Each shoulder drive of a palletizing robot closes one bore in the turret's cheek. This part ties the fixed side of the reducer to the cheek and carries the motor. Datum: the drive's axis and the cheek's outer face, z outward.

- Cheek: bore 340, machined face about 420 across, sixteen M12 on 380 from 0°.
- Reducer: face at z -8, 250 across; sixteen M12 on 216, at ±6° and ±18° about 0, 90, 180 and 270°.
- Motor: face at z 24, 174 square with corners rounded by 18 and sides at 0 and 90°; pilot 114.3, four M12 on 200 at 45°; its drive shaft passes through.
- Grease: M10 x 1 ports at 119.5° and 299.5° on 226, leading to the reducer's face.
- An 8 mm gauge pin passes at 7.5° or 187.5° on 380.
- Peak torque 11,000 N m, reversing.
- It must come out of its bore without hammering. 800 a year.

Torque of 11,000 N m enters on the 216 circle and leaves on the 380 one. That is 6.4 kN for each inner screw and 3.6 kN for each outer one, carried by friction between the faces, so the faces must be stiff and flat. At a friction of 0.15 each inner screw must clamp with 43 kN, so the screws are class 12.9. Ductile iron, sand cast and milled, suits a round plate with a thick middle.

The middle is 32 thick, from the reducer's seat to the motor's face, which leaves 21 of thread for the motor's screws. The rim needs less and is 17 under its screw heads. A spigot of 339.9, 12 deep, centres the plate in the cheek, and a shallow 250.12 seat centres the reducer. The motor's pilot bore runs right through and lets the shaft pass.

Four M8 threads in the rim take jacking screws, which push the plate off the cheek. The gauge holes are 9, so that they guide nothing.

The part in CadQuery (millimetres):

```python
"""Motor plate."""

import math
import cadquery as cq

LEAD_IN = 0.8  # chamfer at the mouths of seats; the spigot has none
SPIGOT_PLAY = 0.12
PITCH = {12: 1.75}
CLEAR = {12: 13.5}
PORT_D, PORT_PITCH = 10, 1  # grease ports, for DIN 71412 nipples and DIN 908 plugs


def polar(radius, angle):
    return radius * math.cos(math.radians(angle)), radius * math.sin(math.radians(angle))


def ring_of(d, count, start=0):
    return [polar(d / 2, start + k * 360 / count) for k in range(count)]


def tap_drill(d, pitch):
    return round(d - pitch + 0.001, 1) if d != 12 else 10.2


def tap_runout(pitch):
    """How far the drilled hole goes on under a thread."""
    return 3 * pitch


def drilled(points, d, top, depth):
    return cq.Workplane("XY", origin=(0, 0, top)).pushPoints(points).circle(d / 2).extrude(-depth)


def tapped(points, d, top, depth, pitch):
    r = tap_drill(d, pitch) / 2
    floor = top - depth
    end = floor - tap_runout(pitch)
    tool = (
        cq.Workplane("XZ")
        .polyline([(0, end - r * math.tan(math.radians(20))), (r, end), (r, floor),
                   (d / 2, floor), (d / 2, top), (0, top)])
        .close()
        .revolve(360, (0, 0), (0, 1))
        .val()
    )
    return cq.Workplane("XY").pushPoints(points).eachpoint(lambda loc: tool.moved(loc), True)


MOTOR_PILOT, MOTOR_BOLTS = 114.3, 200
CARRIER_D = 250
CARRIER_BOLTS = [polar(108, side + a) for side in (0, 90, 180, 270) for a in (-18, -6, 6, 18)]
GAUGE_D = 8
CHEEK_BORE = 340
PLATE_PCD = 380
PLATE_BOLTS = ring_of(PLATE_PCD, 16)
GAUGE_ANGLE = 7.5
PLATE_D, PLATE_RIM, PLATE_FACE, PLATE_SPIGOT, PLATE_SEAT = 412, 17, 24, 12, 8
PLATE_GREASE = ring_of(226, 2, 119.5)
RIM_FACES = [[polar(r, turn + a) for r, a in ((176, start), (214, start), (214, (start + end) / 2), (214, end), (176, end), (176, (start + end) / 2))]
             for start, end in ((-5, 27.5), (96, 140)) for turn in (0, 180)]

# turned body, with the spigot, carrier seat, motor face and motor pilot
spigot_r = (CHEEK_BORE - 0.1) / 2
seat_r = (CARRIER_D + SPIGOT_PLAY) / 2
pilot_r = MOTOR_PILOT / 2
plate = (
    cq.Workplane("XZ")
    .polyline([
        (pilot_r, -PLATE_SEAT),
        (seat_r, -PLATE_SEAT),
        (seat_r, -PLATE_SPIGOT + LEAD_IN),
        (seat_r + LEAD_IN, -PLATE_SPIGOT),
        (spigot_r, -PLATE_SPIGOT),
        (spigot_r, 0),
        (PLATE_D / 2 - 0.2, 0),
        (PLATE_D / 2, 6),
        (PLATE_D / 2 - 0.5, 20),
        (137, 21),
        (134, 32),
        (123, 32),
        (123, PLATE_FACE),
        (pilot_r + LEAD_IN, PLATE_FACE),
        (pilot_r, PLATE_FACE - LEAD_IN),
    ])
    .close()
    .revolve(360, (0, 0), (0, 1))
)
plate = (
    plate.edges("%CIRCLE")
    .filter(lambda e: min(abs(e.radius() - r) for r in (PLATE_D / 2 - 0.5, 137)) < 1e-3)
    .fillet(5)
)
plate = plate.edges("%CIRCLE").filter(lambda e: abs(e.radius() - 134) < 1e-3).fillet(4)

# rim faces
for corners in RIM_FACES:
    pocket = (
        cq.Workplane("XY", origin=(0, 0, PLATE_RIM))
        .polyline(corners)
        .close()
        .extrude(22 - PLATE_RIM)
        .edges("|Z")
        .fillet(11)
    )
    plate = plate.cut(pocket)

jacking = ring_of(PLATE_PCD, 2, 2 * GAUGE_ANGLE) + ring_of(PLATE_PCD, 2, 102)
result = (
    plate
    # rim screw faces and rim screws
    .cut(drilled(PLATE_BOLTS, 24, 26, 26 - PLATE_RIM))
    .cut(drilled(PLATE_BOLTS, CLEAR[12], PLATE_RIM, PLATE_RIM + 1))
    # carrier screws
    .cut(drilled(CARRIER_BOLTS, CLEAR[12], PLATE_FACE, PLATE_FACE + PLATE_SEAT + 0.5))
    # gauge holes
    .cut(drilled(ring_of(PLATE_PCD, 2, GAUGE_ANGLE), GAUGE_D + 1, PLATE_RIM, PLATE_RIM + 1))
    # jacking screws
    .cut(drilled(jacking, 8, PLATE_RIM, PLATE_RIM + 3))
    # grease ports and grease ways
    .cut(tapped(PLATE_GREASE, PORT_D, PLATE_FACE, 14, PORT_PITCH))
    .cut(drilled(PLATE_GREASE, 6, PLATE_FACE - 16, 17))
    # motor screws
    .cut(tapped(ring_of(MOTOR_BOLTS, 4, 45), 12, PLATE_FACE, 21, PITCH[12]))
)
```
